The thigh and the shank of a worn leg frame each hang from a pivot, at hip and knee, by a 20 mm tube. This part joins tube to pivot. From the pivot's axis: the mating tongue is 10 mm thick, 12 over its bush flanges, with a 15 mm radius and an 8 mm pin. At the hip, a 4 mm stop pin is needed 10.5 mm below the axis. At the knee, the tongue's stops land on the front and back, 12.5 mm from the centre line and 28 to 38 mm down, with up to 120 N m. On the outer side, M4 screws hold a rod's arm or a spring 15.6 mm down and 9 mm in front and behind. Each product has four such places, 240 a year.

Hip and knee ask for different features but none of them clash, so one fork carries them all, and the shop mills a single part in batches. At the knee the stop pin's hole simply stays empty.

The body is 25 mm wide with a 12.2 mm gap, which leaves two cheeks of 6.4 mm. The gap ends 28 mm below the pivot. From there to 38 mm the outside stays square, right where the knee's stops land: 120 N m at 33 mm is 3.6 kN, or 36 MPa on a 10 × 10 mm land. That is low enough for 6061-T6.

A round socket for bonding the tube, 20.1 mm across and 26 deep, begins at 32 mm and has a 4 mm cross pin. Behind the lower part of the land the tube backs the socket's 2.4 mm wall. Four millimetres of metal separate the socket from the gap. The M4 threads go right through one cheek.

The part in CadQuery (millimetres):

```python
"""Leg fork."""

import math
import cadquery as cq

CLEAN_ORIGIN = (0, 0, 0)
LEAD = 0.4  # lead-in chamfers
TIGHT = 0.02  # holes for m6 dowels are reamed so much under size
GLUE = 0.1  # play of a tube in its bonded socket
TUBE = 20
EYE_R, FORK_GAP, FORK_W = 15, 12.2, 25
STOP_PIN = 4
STOP_R = 10.5
THROAT, SOCKET_FLOOR, SOCKET_END, SOCKET_PIN = 28, 32, 58, 46
CRANK = (9, -15.6)  # the knee spring's pin, behind and below the axis
FORK_BLOCK = 38


def polar(r, angle):
    return r * math.cos(math.radians(angle)), r * math.sin(math.radians(angle))


def make_leg_fork():
    # the same fork heads thigh and shank
    half, reach = FORK_W / 2, THROAT - 4
    drop, side = polar(EYE_R, math.degrees(math.atan2(half, reach) + math.acos(EYE_R / math.hypot(half, reach))))
    part = (
        cq.Workplane("YZ")
        .moveTo(side, -drop)
        .lineTo(half, -reach)
        .lineTo(half, -FORK_BLOCK)
        .lineTo(-half, -FORK_BLOCK)
        .lineTo(-half, -reach)
        .lineTo(-side, -drop)
        .threePointArc((0, EYE_R), (side, -drop))
        .close()
        .extrude(FORK_W / 2, both=True)
    )
    gap = cq.Workplane("XY", origin=(0, 0, -THROAT)).rect(FORK_GAP, 40).extrude(50)
    socket = cq.Workplane("XY", origin=(0, 0, -SOCKET_END)).circle(TUBE / 2 + 2).extrude(SOCKET_END - SOCKET_FLOOR)
    part = part.cut(gap).union(socket)

    # a flat-bottomed socket with its lead-in
    bore = TUBE + GLUE
    part = part.faces("<Z").workplane(origin=(0, 0, -SOCKET_END)).cskHole(bore, bore + 2 * LEAD, 90, SOCKET_END - SOCKET_FLOOR)
    pin = cq.Workplane("XZ").center(0, -SOCKET_PIN).circle(2).extrude(TUBE, both=True)
    part = part.cut(pin)

    side_face = cq.Workplane("YZ", origin=(FORK_W / 2, 0, 0))
    for z, d in ((0, 8.02), (-STOP_R, STOP_PIN - TIGHT)):
        part = part.copyWorkplane(side_face).pushPoints([(0, z)]).cskHole(d, d + 2 * LEAD, 90)
    return part.copyWorkplane(side_face).pushPoints([(s * CRANK[0], CRANK[1]) for s in (1, -1)]).hole(4, FORK_W / 2)


result = make_leg_fork()
```
